One shaft takes the torque from a crane's hoist reducer to its rope drum and carries that end of the drum. Count from the outer face of the drum coupling's hub: the hub reaches back 160 mm, with a 130 mm bore and room for two opposite keys, 32 x 18 x 140 mm. The reducer's hollow shaft, also 130 mm, runs from 270 to 740 mm, with one key 250 mm long and a shrink disc whose ring lies at 655 to 685 mm. Torque is 19.6 kN m; the drum presses with 25 kN at 80 mm inside the hub while the shaft turns. Output: 30 a year.

Bending is greatest where the shaft enters the reducer: 25 kN × 0.35 m = 8.8 kN m. The section there is 127 mm, at the bottom of a 2.5 mm round relief, which gives 44 MPa in bending and 49 MPa in torsion. The bending reverses every turn, so I choose 42CrMo4, turned and ground.

A 145 mm collar, 270 mm long, sets the distance between hub and reducer and gives each a shoulder. On the coupling side the seat is 130.09 mm, a press fit. On the reducer side it is 129.95 mm, so the reducer slides on and its shrink disc closes the gap. That end runs to 710 mm, past the disc's ring.

A single coupling key would press on its hub with about 400 MPa. Two keyways, opposite each other, halve that. The reducer's longer key is at 200 MPa even without the shrink disc. The shaft is 870 mm long.

The model, in build123d:

```python
"""Drive stub. The reducer carries it, and it carries the hoist drum's near end in the coupling; z = 0 is the collar's face on the coupling's hub."""

import math
from types import SimpleNamespace as Sizes
from build123d import *

BASE = (Align.CENTER, Align.CENTER, Align.MIN)
LEAD_IN = 1  # chamfer on shaft ends, spigots and bores
RELIEF = (3, 0.3)  # where a ground seat meets its shoulder
COVE_R = 2.5  # the round relief at the collars of bridge axles and drum stubs; it ends within the hub's lead-in
FACING = 3  # what is milled off a seat once its frame is welded
KEYS = {50: (14, 9, 5.5, 3.8), 60: (18, 11, 7, 4.4), 70: (20, 12, 7.5, 4.9), 90: (25, 14, 9, 5.4),
        110: (28, 16, 10, 6.4), 130: (32, 18, 11, 7.4)}  # DIN 6885 by shaft: width, height, depth in shaft, in hub
LARGE = Sizes(
    name="Large", use="Bridge", tread=630, flange=680, groove=96, rim=140, rim_in=520, wheel_web=40, hub=190, hub_len=170, root=5,
    seat=110, press=0.09, land=106, journal=100, nose=90, spacer=130, key_len=140,
    bearing=(100, 180, 46), ring_d=(132, 158), seal_w=15, outer_seal=(125, 12),  # 22220
    spigot=210, spigot_len=70, cap=290, cap_t=22, pcd=250, bolt=16, bolt_len=40,
    inside=444, web=6, pad=360, pad_t=25 - FACING, rib_at=150, buffer=(200, 20),
    gear_from=60, gear_t=240, gear_w=340, motor_at=360, motor_d=240, motor_len=760, tab_at=615, tab_bolt=20, post=70)
SMALL = Sizes(
    name="Small", use="Trolley", tread=315, flange=350, groove=76, rim=110, rim_in=245, wheel_web=28, hub=120, hub_len=110, root=3,
    seat=70, press=0.07, land=66, journal=60, nose=50, spacer=80, key_len=90,
    bearing=(60, 110, 28), ring_d=(82, 96), seal_w=10, outer_seal=(80, 8),  # 22212
    spigot=135, spigot_len=46, cap=195, cap_t=18, pcd=165, bolt=12, bolt_len=30,
    inside=220, web=8, pad=220, pad_t=20 - FACING, rib_at=90, buffer=(100, 12),
    gear_from=50, gear_t=140, gear_w=220, motor_at=200, motor_d=170, motor_len=480, tab_at=375, tab_bolt=12, post=45)
for size in (LARGE, SMALL):
    size.web_out = size.inside / 2 + size.web
    size.face = size.web_out + size.pad_t  # where the housing's flange seats
    size.shoulder = size.face - size.bearing[2]
    size.post_len = size.pad_t + size.gear_from
    size.tip = size.face + size.gear_from + size.gear_t  # the driven axle's end
    size.nipple_at = size.ring_d[1] / 2 - 3
SLIP = 0.05
KEY_GRIP = 0.04
CENTRE_DEPTH = 7
DRUM_HALF = 1600
HUB_OUT = 80
STUB_NOSE = 130
STUB_COLLAR = 145
REDUCER = (-420, 340, 380, 360)
REDUCER_Y = -2140


def stepped(steps, start, inside=False):
    """(radius, z) along steps of (diameter, length), with a lead-in on every edge that stands out."""
    way, points, z = (-1 if inside else 1), [], start
    for k, (d, length) in enumerate(steps):
        r = d / 2
        first, last = (not 0 <= j < len(steps) or way * (d - steps[j][0]) > 4 * LEAD_IN for j in (k - 1, k + 1))
        if d == 0:
            first = last = False
        points += [(r - way * LEAD_IN, z), (r, z + LEAD_IN)] if first else [(r, z)]
        z += length
        points += [(r, z - LEAD_IN), (r - way * LEAD_IN, z)] if last else [(r, z)]
    return points


def relieved(d, length):
    """The steps of a ground seat that starts at a shoulder."""
    width, depth = RELIEF
    return [(d - 2 * depth, width), (d, length - width)]


def shaft(steps, start, cove=None):
    """A solid one, with a centre hole of 60 degrees in each end. A cove is (seat's diameter, z of the collar's face, the way the seat runs)."""
    end = start + sum(length for _, length in steps)
    with BuildPart() as part:
        with BuildSketch(Plane.XZ):
            with BuildLine():
                Polyline(*stepped(steps, start), (0, end), (0, start), close=True)
            make_face()
            if cove:
                d, collar, way = cove
                with Locations((d / 2 + LEAD_IN, collar)):
                    Rectangle(COVE_R, 2 * COVE_R, align=(Align.MAX, Align.CENTER))
                    with Locations((0, way * COVE_R)):
                        Circle(COVE_R, mode=Mode.SUBTRACT)
        revolve(axis=Axis.Z)
        with Locations(Pos(0, 0, start), Pos(0, 0, end) * Rot(180, 0, 0)):
            Cone(CENTRE_DEPTH * math.tan(math.radians(30)), 0, CENTRE_DEPTH, align=BASE, mode=Mode.SUBTRACT)
    return part.part


def shaft_keyway(d, middle, length):
    width, _, depth, _ = KEYS[d]
    with BuildPart() as cutter:
        with BuildSketch(Plane.YZ.offset(d / 2 - depth)):
            with Locations((0, middle)):
                SlotOverall(length, width - KEY_GRIP, rotation=90)
        extrude(amount=depth + 1)
    return cutter.part


NOSE_KEY = 250
COUPLING_KEY = 140
NOSE_MIDDLE = -REDUCER_Y - DRUM_HALF - HUB_OUT
DRIVE_KEYWAYS = [(STUB_NOSE, -HUB_OUT, COUPLING_KEY), (STUB_NOSE, NOSE_MIDDLE, NOSE_KEY)]
SECOND_KEY = Rot(0, 0, 180)  # the coupling has two keys

nose, collar = STUB_NOSE - SLIP, NOSE_MIDDLE - REDUCER[2] / 2
steps = [*relieved(STUB_NOSE + LARGE.press, 2 * HUB_OUT)[::-1], (STUB_COLLAR, collar), (nose, REDUCER[2] + 60)]
with BuildPart() as part:
    add(shaft(steps, -2 * HUB_OUT, (nose, collar, 1)))
    for keyway in DRIVE_KEYWAYS:
        add(shaft_keyway(*keyway), mode=Mode.SUBTRACT)
    add(SECOND_KEY * shaft_keyway(*DRIVE_KEYWAYS[0]), mode=Mode.SUBTRACT)

result = part.part
```
